A removable tower stands on a flat steel table and is bolted down by feet along the outer two of its three base tubes. Design that foot. Each tower has six, so we need 36 a year.

Datum: the outer face of the base tube, at table level. The tube is 100 mm high. The table is 25 mm thick and has M16 threads in pairs, 150 mm apart, on a line 125 mm from the tube's face. Two upright ribs, 16 mm thick, will stand on the foot's ends and brace it to the tube; leave room for a socket between rib and bolt.

The boom tries to tip the tower; stalled and swung to one side, it lifts the worst bolts with about 20 kN each. The bolts are M16 × 40.

Two bolts lift together with 40 kN, 125 mm from the tube, which makes 5 kNm. A 20 mm plate, 230 mm long, would see 326 MPa without the ribs, just under the yield of S355. The ribs bring that down and keep it from flexing.

The length follows from the socket: the bolts are 75 mm from the middle, and the ribs' inner faces 99 mm, which leaves 24 mm. With a 20 mm foot, an M16 × 40 bolt has 20 mm of thread in the 25 mm table.

The foot reaches out 175 mm, 50 mm past the bolt line. Its outer corners are rounded to 25 mm. The holes are 17.5 mm, because six welded feet never match twelve threads exactly. That gives only 0.75 mm each way, and welding can move a frame of this size by more, so the feet are bolted to their table while they are welded to the tubes.

It is cut from plate with its holes, welded to the tube and painted.

The model, in CadQuery:

```python
"""Tower tab."""

import cadquery as cq

SIDES = (-1, 1)
CLEAR = {3: 3.2, 5: 5.5, 6: 6.6, 8: 9, 10: 11, 12: 13.5, 16: 17.5, 20: 22, 27: 30}
OBLONG_W = 100
LUG_T = 20
GRID = 150
LINK_X = 375
POST_IN = LINK_X - OBLONG_W / 2
TAB_BOLT_X = 3 * GRID
TAB_OUT = 500
TAB_L = 230
TAB_R = 25

out = TAB_OUT - POST_IN

result = (
    cq.Workplane("XY")
    .box(out, TAB_L, LUG_T, centered=(False, True, False))
    .edges("|Z and >X")
    .fillet(TAB_R)
    .faces(">Z")
    .workplane(origin=(0, 0, 0))
    .pushPoints([(TAB_BOLT_X - POST_IN, s * GRID / 2) for s in SIDES])
    .hole(CLEAR[16])
)
```
